This part holds the thrust bearing at the driven end of a lift's ball screw. Datum: the screw's axis, and the flat steel beam face that the part is pressed against.

- Bearing: 105 mm outside, 46 long, with a sphered seat so the screw can tilt slightly. It brings 49 kN toward the beam, and at most 2 kN away from it.
- The screw's 42 mm neck passes through to the beam; a 42 x 55 x 7 seal runs on it.
- The beam has a slot for the screw, 56 wide, open at the top and reaching 28 below the axis. The beam ends 25 above the axis. It has holes for four M8 screws, 42 either side of the axis, 30 below and 10 above it.
- A cover closes the other end: 105 mm spigot, four M5 screws on a 116 circle. Its joint is 60 mm from the bearing's seat.
- The bearing needs greasing from above.
- A bed plate lies 65 below the axis. The beam stands on it and is fillet welded to it.
- 36 a year.

Bearing seat, seal seat and outside are all round about one axis, so this is a turned part, from a C45 slug. The threads are added in a jig.

The thrust presses the part onto the beam, so the four M8 screws only keep it there. The critical piece is the floor between bearing and beam, because the beam is missing at the slot and above 25 mm. I make that floor 25 mm thick, to bridge the slot and spread 49 kN over about 6,000 mm² of contact, 8 MPa on average. It also takes M8 threads 16 mm deep without breaking through.

The outside is 126 mm, which clears the bed plate by 2. It does not clear a weld in the corner of beam and bed plate: a bead of 7 mm leg would meet the rim up to 25 mm either side of the axis, and hold the floor off the beam. So I ask the designer of the beam and bed plate to leave that weld out, on this side of the beam, for 30 mm either side of the axis, where the gap has grown to 9 mm. The bed plate is 140 mm wide there, so 80 mm of bead stay on this side and 140 mm on the other. With a 5 mm throat they carry 49 kN at 45 MPa in shear; the moment goes into the side beams, to which the beam's ends are welded.

Around the 105 mm bore the 126 mm outside leaves a 10.5 mm wall, just enough for the cover's M5 threads. The bore is 60 mm deep and takes the cover's spigot too. The seal sits in a 55 mm recess on the beam side, behind a 48 mm passage for the neck. An M6 hole in the top takes a grease nipple.

The model, in CadQuery:

```python
"""Thrust housing. The thrust presses its floor on the thrust beam, so that its screws only keep it in place. Y is up."""

import math
import cadquery as cq

PITCH = {4: 0.7, 5: 0.8, 6: 1, 8: 1.25, 10: 1.5, 12: 1.75, 16: 2, 24: 3}
LEAD_IN = 0.5
SEAL = (42, 55, 7)
THRUST_D = 105
HOUSING_D, HOUSING_L, HOUSING_FLOOR, HOUSING_BORE = 126, 85, 25, 48
HOUSING_BOLTS = [(s * 42, z) for s in (-1, 1) for z in (-30, 10)]
LID_PCD = 116
NIPPLE_AT = HOUSING_FLOOR + 28
SIDES = (-1, 1)


def circle_of(pcd):
    """Four places on a pitch circle, at 45 degrees."""
    r = pcd / 2 * math.cos(math.radians(45))
    return [(sx * r, sy * r) for sx in SIDES for sy in SIDES]


def blind_thread(points, z, d, depth, way):
    """Blind tapped holes from height z, up (way 1) or down (way -1), their cores drilled three pitches deeper."""
    face = cq.Workplane("XY", origin=(0, 0, z)).pushPoints(points)
    thread = face.circle(d / 2).extrude(way * depth)
    core = face.circle((d - PITCH[d]) / 2).extrude(way * (depth + 3 * PITCH[d]))
    return thread.union(core)


housing = (
    cq.Workplane("XY")
    .circle(HOUSING_D / 2)
    .extrude(HOUSING_L)
    .faces(">Z")
    .workplane()
    .hole(THRUST_D, HOUSING_L - HOUSING_FLOOR)
    .faces("<Z")
    .workplane()
    .cboreHole(HOUSING_BORE, SEAL[1], SEAL[2] + 1)
    .faces("<Z or >Z")
    .edges()
    .chamfer(LEAD_IN)
)

nipple = cq.Workplane("XZ", origin=(0, 0, NIPPLE_AT)).circle(6 / 2).extrude(-HOUSING_D / 2)

result = (
    housing
    .cut(blind_thread(HOUSING_BOLTS, 0, 8, 16, 1))
    .cut(blind_thread(circle_of(LID_PCD), HOUSING_L, 5, 10, -1))
    .cut(nipple)
)
```
